Two of these cross members, 300 mm apart, join the front wheel legs of a 250 kg field robot to its frame. Positions are from the machine's centreline.
- From below: each leg's steering plate bolts up with M10 at 395 and 630 mm, on both sides. Once the frame is welded, nobody can reach these bolts from above.
- From above: two frame rails, 50.8 mm wide, are welded on at ±455 mm.
- Under the front one, a scanner hangs on two 4.2 mm tapping screws at ±38 mm. On top of both, a strap is held by one such screw at ±525 mm.
- Worst load: 1,000 N sideways at a tyre, 743 mm below the beam's underside, shared by the pair.
- Height available: 100 mm.
- Mud and washing.

Yearly need: 40.

Standard welded steel tube needs only a saw and a drill, and it welds straight to the rails. I choose S235, 38.1 × 88.9 × 1.6 mm, set on edge.

The side load bends each beam with 500 N × 787 mm = 394 N m. At a bolt hole the section modulus is about 7,600 mm³, so the stress is 52 MPa, well below the 235 MPa yield.

The thin wall can't hold an M10 thread, and nuts can't be reached. But the tube is open at its ends, so a threaded bar can slide in over each pair of bolts. The length of 1,320 mm leaves 30 mm beyond the outer bolts for that bar. Four 11 mm holes in the lower wall pass the bolts.

Scanner and strap weigh little, so 3.3 mm pilot holes for tapping screws are enough. Both beams are drilled alike, so they can't be mixed up in the jig. Powder coat follows welding, but it hardly reaches the inside of the tube. Left open, the ends would let in mud and wash water, and the 1.6 mm wall would rust from within. So I have cavity wax sprayed in after coating, and once the threaded bars are bolted, push-on plastic caps for 38.1 × 88.9 mm close both ends. The caps may reach at most 12 mm along the tube, to clear the steering plates.

The model, in CadQuery:

```python
"""Front beam."""

import cadquery as cq

CLEAR = {3: 3.4, 4: 4.5, 5: 5.5, 6: 6.6, 8: 9, 10: 11}  # ISO 273 medium
TRACK = 1050
HEAD_BOLT_YS = (-105, 130)
BEAM_W = 38.1
BEAM_H = 88.9
BEAM_WALL = 1.6
FRONT_BEAM_L = 1320  # waxed inside after coating; push-on caps close the ends once the threaded bars are bolted
SCANNER_SCREWS = [(0, -38), (0, 38)]


def holes(z, points, d, depth):
    """Cutters on (x, y) at height z, growing toward +z for a positive depth."""
    return cq.Workplane("XY", origin=(0, 0, z)).pushPoints(points).circle(d / 2).extrude(depth)


def tube(a, b, wall, length):
    """Welded steel tube has corners of twice its wall."""
    outer = cq.Workplane("XY").box(a, length, b).edges("|Y").fillet(2 * wall)
    inner = cq.Workplane("XY").box(a - 2 * wall, length, b - 2 * wall).edges("|Y").fillet(wall)
    return outer.cut(inner)


TAPPING_PILOT = 3.3
HEAD_BOLTS = [(0, s * (TRACK / 2 - y)) for s in (-1, 1) for y in HEAD_BOLT_YS]

result = (
    tube(BEAM_W, BEAM_H, BEAM_WALL, FRONT_BEAM_L)
    .translate((0, 0, BEAM_H / 2))
    .cut(holes(0, HEAD_BOLTS, CLEAR[10], BEAM_WALL))
    .cut(holes(0, SCANNER_SCREWS, TAPPING_PILOT, BEAM_WALL))
    .cut(holes(BEAM_H, [(0, s * TRACK / 2) for s in (-1, 1)], TAPPING_PILOT, -BEAM_WALL))
)
```
